A drone weighing up to 49 kg lands on two aluminium tubes, 25 mm across, and needs a soft, non-slip foot at each of their four ends. Clamps on the same tubes reach 15.5 mm below the tube's axis and must stay off flat ground. The nearest clamp begins 270 mm from the tube's end. Each foot carries about 120 N at rest and meets rock, mud, sun and water; crews should be able to replace it without tools. The yearly need is 240.

Sun and water point to EPDM, and a foot that changes without tools points to a plain sleeve that grips by its own stretch. The bore is 24 mm on a 25 mm tube, so the rubber is stretched by 4 % and stays put without glue or a clip.

With 40 mm outside, the tube's axis stands 20 mm above the ground, and the clamps clear flat ground by 4.5 mm. The 8 mm wall is also what cushions the tube on stones.

Each sleeve is 185 mm long and ends well short of the nearest clamp. It is sawn from thick-walled hose: with one section and square ends there is nothing to mould. Solid rubber is heavier than foam, at about 0.18 kg each, but wears better on rock.

CAD program (OpenSCAD, mm):

```openscad
// Skid sleeve.

$fn = 96;

SLEEVE_L = 185;
FOAM_D = 40;
FOAM_BORE = 24;
eps = 0.01;

difference() {
    cylinder(d = FOAM_D, h = SLEEVE_L);
    translate([0, 0, -eps])
        cylinder(d = FOAM_BORE, h = SLEEVE_L + 2 * eps);
}
```
